Four sealed motor cans drive each crawler, and every can needs its rear end closed around one cable connector. That makes 24 a year.

- The can's tube is aluminium 6061, 55 mm outside and 42 mm in the bore. Its end face has four M3 threads on a 49 mm circle.
- The connector has a 7/16-20 UNF stem, 12 mm long, and seals on the outer face with its own O-ring.
- Coiled leads lie inside, so the part must go on without turning. It may reach up to 15 mm into the tube.
- Outside diameter no more than the tube's.
- Seawater at 60 bar outside, about 0.5 bar inside. The can is opened for service.

Leads that mustn't twist rule out a screwed cap. This one pushes straight in and is held by four M3 screws. Turning it from the tube's own alloy avoids a galvanic cell at the seal; it is hard anodised.

The 6 mm flange is 55 mm across and rests on the tube's end. A 41.95 mm spigot reaches 12 mm into the bore. Its groove leaves 1.5 mm for 2 mm cord, a squeeze of 25 per cent.

The connector decides the floor. At 14 mm it holds the whole 12 mm stem in thread. Pressure then matters little: 1.24 x 6 x (21/14)² = 17 MPa, roughly doubled by the hole in the middle.

Behind the floor the spigot is hollowed to 32 mm, which gives the leads 4 mm more room.

The model, in build123d:

```python
"""Servo cap."""

from math import cos, radians, sin
from build123d import *

METRIC = {3: (0.5, 3.4, 5.5, 2.5), 4: (0.7, 4.5, 7, 3), 5: (0.8, 5.5, 8.5, 4), 6: (1, 6.6, 10, 5), 8: (1.25, 9, 13, 6)}
PORT = 11.11
LEAD_IN, SLIP = 0.5, 0.05  # chamfer at bores and spigots; play of a spigot, off the shaft
GROOVE_W = 2.8
GROOVE_DEEP = 1.5
CAN_D = 55
CAN_BORE = 42
CAN_CAP_T = 6
CAN_FLOOR = 14
CAN_PLUG_L = 12
CAN_SEAL_AT = 6
CAN_PCD = 49
DOWN = (Align.CENTER, Align.CENTER, Align.MAX)


def turned(*corners):
    """Revolves a half section about Z. A corner is (diameter, z), or (diameter, z, chamfer)."""
    spots, line = [Vector(c[0] / 2, c[1]) for c in corners], []
    for k, corner in enumerate(corners):
        beside = (spots[k - 1], spots[(k + 1) % len(spots)])
        line += [spots[k] + (p - spots[k]).normalized() * corner[2] for p in beside] if corner[2:] else [spots[k]]
    with BuildSketch(Plane.XZ, mode=Mode.PRIVATE) as half:
        Polygon(*line, align=None)
    revolve(half.sketch, Axis.Z)


def seal_groove(d, bore, z, way=1):
    """Corners of an O-ring's groove about z, in a spigot of diameter d."""
    near, far, root = z - way * GROOVE_W / 2, z + way * GROOVE_W / 2, bore - 2 * GROOVE_DEEP
    return [(d, near), (root, near), (root, far), (d, far)]


def bore(d, depth, lead_in=0):
    """A flat-bottomed hole down from each current location."""
    Cylinder(d / 2, depth, align=DOWN, mode=Mode.SUBTRACT)
    if lead_in:
        Cone(d / 2, d / 2 + lead_in, lead_in, align=DOWN, mode=Mode.SUBTRACT)


def clearance(d, depth, sunk=0):
    """A screw's clearance hole, counterbored if sunk."""
    bore(METRIC[d][1], depth)
    if sunk:
        bore(METRIC[d][2] + 1, sunk)


def circle_of(pcd, count, start=0, z=0):
    return [(pcd / 2 * cos(a), pcd / 2 * sin(a), z) for a in (radians(start + k * 360 / count) for k in range(count))]


CAN_SCREWS = circle_of(CAN_PCD, 4, 45)


def can_plug(z, way):
    """From a shoulder at z: the spigot that is pushed into the tube, with its groove."""
    land = CAN_BORE - SLIP
    return [(land, z), *seal_groove(land, CAN_BORE, z + way * CAN_SEAL_AT, way), (land, z + way * CAN_PLUG_L, LEAD_IN)]


with BuildPart() as cap:
    floor = CAN_CAP_T - CAN_FLOOR
    turned((0, CAN_CAP_T), (CAN_D, CAN_CAP_T, LEAD_IN), (CAN_D, 0, LEAD_IN), *can_plug(0, -1), (32, -CAN_PLUG_L), (32, floor), (0, floor))
    with Locations((0, 0, CAN_CAP_T)):
        bore(PORT, CAN_FLOOR)
        with Locations(*CAN_SCREWS):
            clearance(3, CAN_CAP_T)

result = cap.part
```
